The suspension arms of a 500 kg off-road vehicle swing on steel sleeves, and each pivot needs a bearing at both ends. That makes 24 per vehicle, 480 a year.

- Seat: a reamed 20 mm bore, at least 22 mm deep, in a steel or aluminium eye that is at least 28 mm across at its face.
- Sleeve: 16 mm in diameter, stationary.
- A steel washer, 26 mm in diameter, stands 2.2 mm from the eye's face. The part takes the end thrust against it and leaves about 0.2 mm of play.

Radial load reaches 2.5 kN on a full bump. The arm swings between −20° and +31°, slowly and often. Mud and water get in, and nobody will grease it. It should be replaceable with a press.

Slow swinging in mud without grease suits a plastic bearing. Acetal runs dry on steel, takes up little water and turns cleanly, so each bush is turned and bored in one chucking and parted off. A few hundred a year do not justify a mould.

The body is 20 mm long. At 2.5 kN on 16 × 20 mm the pressure is 7.8 MPa, modest for slow movement.

It is turned to 20.08 mm, for a light press into the 20 mm seat. The press closes the bore by about as much, so I bore it to 16.2 mm; about 0.12 mm of running play remains on the sleeve. A chamfer leads it into the seat.

A flange, 26 mm across and 2 mm thick, takes the thrust. It matches the washer, stays inside the eye's edge, and leaves 0.2 mm of the 2.2 mm gap as end play.

The model, in build123d:

```python
"""Pivot bush."""

from math import hypot
from build123d import *

PRESS = 0.04
SLEEVE_D = 16
BUSH_D = 20
BUSH_L = 20
BUSH_FLANGE = 2
BUSH_BORE = SLEEVE_D + 0.2  # closes by 0.08 when the bush is pressed in
PIVOT_TUBE_D = 28


def chamfered(points):
    """Corners of a polygon; a third number breaks that corner by so much."""
    out = []
    for before, here, after in zip([points[-1], *points], points, [*points[1:], points[0]]):
        if len(here) == 2:
            out.append(tuple(here))
            continue
        for other in (before, after):
            share = here[2] / hypot(other[0] - here[0], other[1] - here[1])
            out.append((here[0] + (other[0] - here[0]) * share, here[1] + (other[1] - here[1]) * share))
    return out


def half_section(points):
    """The face that is revolved about z, from (radius, z) corners."""
    return Face(Wire.make_polygon([(r, 0, z) for r, z in chamfered(points)]))


BUSH = [(BUSH_BORE / 2, -BUSH_L, 0.3), ((BUSH_D + 2 * PRESS) / 2, -BUSH_L, 0.6), ((BUSH_D + 2 * PRESS) / 2, 0), (PIVOT_TUBE_D / 2 - 1, 0), (PIVOT_TUBE_D / 2 - 1, BUSH_FLANGE, 0.3), (BUSH_BORE / 2, BUSH_FLANGE, 0.5)]
section = BUSH

with BuildPart() as piece:
    revolve(half_section(section), Axis.Z)

result = piece.part
```
